Two of these hold down the rear end of a sliding battery tray in a mobile robot, where no hand or tool reaches once the tray is in. The tray is 3 mm sheet that slides on a 4 mm base plate; each guide stands on an M4 thread in that plate and enters a 10 mm wide slot, which flares open at the tray's rear edge. A jolt may lift the tray with 45 N at each guide, and the battery's rear face stops 18 mm ahead of the guide's axis. The yearly need is 200.

The tray must slide in blind and then be unable to lift, which a headed button does without moving parts. It is round, so I turn it from 6061 bar, with a 4.5 mm bore for an M4 screw.

The 9 mm neck leaves 0.5 mm on each side in the 10 mm slot. It is 3.3 mm tall, so the 3 mm sheet slides under the head with 0.3 mm to spare and is not clamped.

The head is 18 mm across and stays 9 mm clear of the battery. Its lower rim is chamfered by 1.5 × 1 mm, to lead in a tray that arrives slightly high. Inside the chamfer, 2.5 mm of flat still overlaps the sheet on each side, ample for 45 N. The whole guide is 6 mm high.

The part in CadQuery (millimetres):

```python
"""Tray guide. The tray's rear end slides under its head."""

import cadquery as cq

SHEET_T = 3
CLEAR = {3: 3.4, 4: 4.5, 5: 5.5, 6: 6.6, 8: 9.0}

GUIDE_NECK_D, GUIDE_HEAD_D, GUIDE_H = 9, 18, 6

bore, neck, head, under = CLEAR[4] / 2, GUIDE_NECK_D / 2, GUIDE_HEAD_D / 2, SHEET_T + 0.3

result = (
    cq.Workplane("XZ")
    .polyline([(bore, 0), (neck, 0), (neck, under), (head - 1.5, under), (head, under + 1), (head, GUIDE_H), (bore, GUIDE_H)])
    .close()
    .revolve(360, (0, 0, 0), (0, 1, 0))
)
```
